Design a tow ball for standard 50 mm couplings to ISO 1103. It stands on a round steel post of 47 mm diameter and 44 mm height, which has an M20 x 2.5 thread right through. Taking the post's top as datum, the ball's centre should be 55 to 65 mm up, to give the coupling room. The post can lean 10 degrees, and then the trailer loads the ball with 3.1 kN across its axis and 2.9 kN along it, from any direction. The coupling turns and rubs on it in rain and grit. Someone must be able to tighten it with an ordinary spanner. Quantity: 1,000 a year.

The coupling sets the head: a 49.8 mm ball with an 18 mm flat on top and a 27 mm neck. With the centre 58 mm up, 3.1 kN acts 44 mm above the neck's foot. That is about 138 N·m, or 71 MPa. Tempered 42CrMo4 takes this easily and gives a hard-wearing base for 20 µm of chrome.

The ball, neck and shank are turned from one bar. A 48.5 mm flange, 8 mm thick, seats on the post's top, so the load tips against a wide edge and the thread only holds it down. Even if all of it tipped over the nearest edge, at a spanner flat, the load would pull on the shank with about 6 kN, or 28 MPa at its 16.4 mm undercut.

The M20 shank is 30 mm long, and the undercut lets the flange seat fully. Two milled flats, 41 mm across, take the spanner.

CAD program (CadQuery, mm):

```python
"""Tow ball."""

import math
import cadquery as cq

BALL_THREAD = 20
BALL_SHANK = 30
BALL_D, BALL_FLAT, BALL_NECK, BALL_RISE, BALL_FLANGE_D, BALL_FLANGE_H = 49.8, 18, 27, 58, 48.5, 8  # tow ball ISO 1103
BALL_SPANNER, BALL_SPANNER_H = 41, 11

BALL_TOP = BALL_RISE + math.sqrt(BALL_D**2 - BALL_FLAT**2) / 2


def tow_ball_blank():
    # z = 0 is the underside of its flange; ball and shank lie in the coupling and the post
    thread, flange, neck = BALL_THREAD / 2, BALL_FLANGE_D / 2, BALL_NECK / 2
    neck_top = BALL_RISE - math.sqrt(BALL_D**2 - BALL_NECK**2) / 2  # where the neck meets the ball
    lean = math.atan2(flange - neck, 6)  # slope of the flange's top, from the vertical
    reach = 6 * math.tan(lean / 2)  # from the corner to the ends of its 6 mm radius
    return (
        cq.Workplane("XZ")
        .moveTo(0, -BALL_SHANK)
        .lineTo(thread - 2, -BALL_SHANK)
        .lineTo(thread, 2 - BALL_SHANK)
        .lineTo(thread, -5)
        .lineTo(thread - 1.8, -5)
        .lineTo(thread - 1.8, 0)
        .lineTo(flange - 0.5, 0)
        .lineTo(flange, 0.5)
        .lineTo(flange, BALL_FLANGE_H)
        .lineTo(neck + reach * math.sin(lean), BALL_FLANGE_H + 6 - reach * math.cos(lean))
        .tangentArcPoint((neck, BALL_FLANGE_H + 6 + reach), relative=False)
        .lineTo(neck, neck_top)
        .threePointArc((BALL_D / 2, BALL_RISE), (BALL_FLAT / 2, BALL_TOP))
        .lineTo(0, BALL_TOP)
        .close()
        .revolve(360, (0, 0, 0), (0, 1, 0))
        .edges(cq.selectors.NearestToPointSelector((0, 0, neck_top)))
        .fillet(4)
    )


# flats for a spanner
flats = (
    cq.Workplane("XY")
    .rarray(1, BALL_SPANNER + 10, 1, 2)
    .rect(BALL_FLANGE_D, 10)
    .extrude(BALL_SPANNER_H)
)

result = tow_ball_blank().cut(flats)
```
